- Job: keep the thin steel floor of an outdoor cupboard from sagging under a gas cylinder. Two per cupboard, 40,000 a year.
- The floor is a 1 mm sheet, painted after welding. Datum: the middle of its underside; x runs left to right, y front to back.
- The cylinder bears on the rim of a 210 mm round opening centred at x = 180, y = 0.
- One stiffener runs along x on each side of the opening. The free strip lies between the opening's edge at y = 105 and a vent slot that starts at y = 161.
- The floor's side walls have their inner faces at x = ±349 and hang 39 mm below the datum. Nothing may hang lower than they do.
- Load: 200 N from the cylinder. In the worst case it all falls on one stiffener at x = 180.
- Water must not collect in it.

With 200 N at 169 mm from one wall and 529 mm from the other, the moment is 200 x 169 x 529 / 698 = 25.6 Nm. A flat strip would add almost nothing, so I fold a hat: crown 26 mm wide, 16 mm deep, with a 10 mm foot on each side. In 0.8 mm sheet it has about 300 mm³, which gives 85 MPa without counting the floor. DC01 yields at 140 MPa or more.

The feet make it 46 mm wide. Centred at y = 130 it clears the opening by 2 mm and the vent slot by 8 mm. The feet also give flat ground for spot welds.

It is 694 mm long, 2 mm short of each wall, so it drops in without fitting, and its open ends drain. It is blanked, folded and then powder coated together with the floor.

The part in CadQuery (millimetres):

```python
"""Base stiffener. Origin in the middle of the feet's upper faces, which lies at y = 130 or -130 from the brief's datum."""

import cadquery as cq

THIN = 0.8
HAT_W = 26
HAT_H = 16
HAT_FOOT = 10
POST_A = 60
POST_X = 380
INNER_X = POST_X - POST_A / 2
BAY_L = 2 * INNER_X

length = BAY_L - 6

t, y = THIN, HAT_W / 2
foot = y + HAT_FOOT
r_in, r_out = t, 2 * t  # bend radii, inside and outside

# Half of the hat section, mirrored and drawn out evenly to both sides
result = (
    cq.Workplane("YZ")
    .moveTo(0, -HAT_H)
    .lineTo(y - r_out, -HAT_H)
    .tangentArcPoint((r_out, r_out))
    .lineTo(y, -t - r_in)
    .tangentArcPoint((r_in, r_in))
    .lineTo(foot, -t)
    .lineTo(foot, 0)
    .lineTo(y - t + r_out, 0)
    .tangentArcPoint((-r_out, -r_out))
    .lineTo(y - t, t - HAT_H + r_in)
    .tangentArcPoint((-r_in, -r_in))
    .lineTo(0, t - HAT_H)
    .mirrorY()
    .extrude(length / 2, both=True)
)
```
